- The piece carries a baseball on a force sensor, so that everything a hand does to the ball passes through it.
- Datum: the sensor's upper face, height 0, and its axis.
- Sensor: face 30 mm across; three M3 threads, 8 deep, on a 23 mm circle at 60, 180 and 300 degrees; two 3 mm pin holes, 5 deep, on a 22 mm circle at 90 and 270 degrees.
- Ball: 74 mm, cork core, centre at 53. It has a 10.2 mm bore and flat seats, 20.4 mm across, at 19.5 and 86.5.
- On the upper seat lies a washer, 3.5 thick, with a countersunk hole for an M5 screw. The ball should be squeezed by about 1 mm.
- Loads: 100 N sideways at the ball's centre; 8 N m of twist either way.
- A moving ring passes round it: stay within 50 mm diameter.
- Five a year, dry room.

Push and twist must reach the sensor without slip, or the reading drifts. Two 3 mm pins pressed into the foot carry the twist, 8 / 0.022 = 364 N each, and three M3 screws only clamp. The foot is a 30 x 5 mm flange, as wide as the sensor's face.

Above it the stalk is 16 mm thick up to the ball's lower seat, where its shoulder supports the ball. Through the ball it is 10 mm, for bonding in the bore. The step is the weak place. There 100 N x 33.5 mm bends it to 34 MPa, and the full twist adds 41 MPa of shear, both well within 6061-T6.

The stalk ends at 85.5, 1 mm below the upper seat, so the washer's screw squeezes the ball by that 1 mm and then comes up solid. The M5 thread is 11 mm deep.

All diameters share one axis, so it is turned from bar; the flange's holes are drilled on the mill, and the two for the pins are then reamed to 2.98 mm, as a drill alone cuts too wide for a press fit.

The model, in CadQuery:

```python
"""Ball stalk."""

import cadquery as cq

LEAD_IN = 0.4  # chamfer on bores, spigots and shaft ends
PRESS = 0.02  # interference of a pressed spigot or pin
PITCH = {2: 0.4, 2.5: 0.45, 3: 0.5, 4: 0.7, 5: 0.8, 6: 1}
TAP_DRILL = {2: 1.6, 2.5: 2.05, 3: 2.5, 4: 3.3, 5: 4.2, 6: 5}
CLEAR = {2: 2.2, 2.5: 2.9, 3: 3.4, 4: 4.5, 5: 5.5, 6: 6.6}
POINT = 0.3  # length of a 118 degree drill's point, in diameters
PIN_D = 3
CHANNEL_H = 6.5
FOOT_H = 6
FOOT_RECESS_H = 5
BASE_Z = FOOT_H - FOOT_RECESS_H
HUB_Z = BASE_Z + CHANNEL_H
HUB_H = 25.5
HUB_SOCKET = 5
COLUMN_Z = HUB_Z + HUB_H - HUB_SOCKET
COLUMN_L = 162
SENSOR_PIN_R = 11
CAP_H = 6
SENSOR_H = 16
SENSOR_Z = COLUMN_Z + COLUMN_L + CAP_H
BALL_Z = 265
BALL_SEAT, BALL_NIP = 33.5, 1  # the stalk ends short of the washer, whose screw clamps the ball
STALK_Z = SENSOR_Z + SENSOR_H
STALK_D, STALK_FOOT_D, STALK_TAP = 10, 16, 11
STALK_FLANGE_D, STALK_FLANGE_T, STALK_SCREW_R = 30, 5, 11.5
STALK_FOOT, STALK_L = BALL_Z - BALL_SEAT - STALK_Z, BALL_Z + BALL_SEAT - BALL_NIP - STALK_Z


def under_tap(d, depth):
    return depth + 2 * PITCH[d]


def tapped(d, depth):
    drill, bottom = TAP_DRILL[d], under_tap(d, depth)
    return (
        cq.Workplane("XZ")
        .polyline([(0, 0), (d / 2, 0), (d / 2, -depth), (drill / 2, -depth),
                   (drill / 2, -bottom), (0, -bottom - POINT * drill)])
        .close()
        .revolve(360, (0, 0, 0), (0, 1, 0))
    )


stalk = (
    cq.Workplane("XY")
    .circle(STALK_FLANGE_D / 2).extrude(STALK_FLANGE_T)
    .faces("|Z").edges().chamfer(LEAD_IN)
    .faces(">Z").workplane()
    .circle(STALK_FOOT_D / 2).extrude(STALK_FOOT - STALK_FLANGE_T)
    .faces(">Z").edges().chamfer(LEAD_IN)
    .faces(">Z").workplane()
    .circle(STALK_D / 2).extrude(STALK_L - STALK_FOOT)
    .faces(">Z").edges().chamfer(LEAD_IN)
)
stalk = stalk.cut(tapped(5, STALK_TAP).translate((0, 0, STALK_L)))
stalk = (
    stalk.faces("<Z").workplane(origin=(0, 0, 0))
    .polarArray(STALK_SCREW_R, 60, 360, 3)
    .hole(CLEAR[3], STALK_FLANGE_T)
)
stalk = (
    stalk.faces("<Z").workplane(origin=(0, 0, 0))
    .pushPoints([(0, SENSOR_PIN_R), (0, -SENSOR_PIN_R)])
    .cskHole(PIN_D - PRESS, PIN_D - PRESS + 2 * LEAD_IN, 90, STALK_FLANGE_T)
)

result = stalk
```
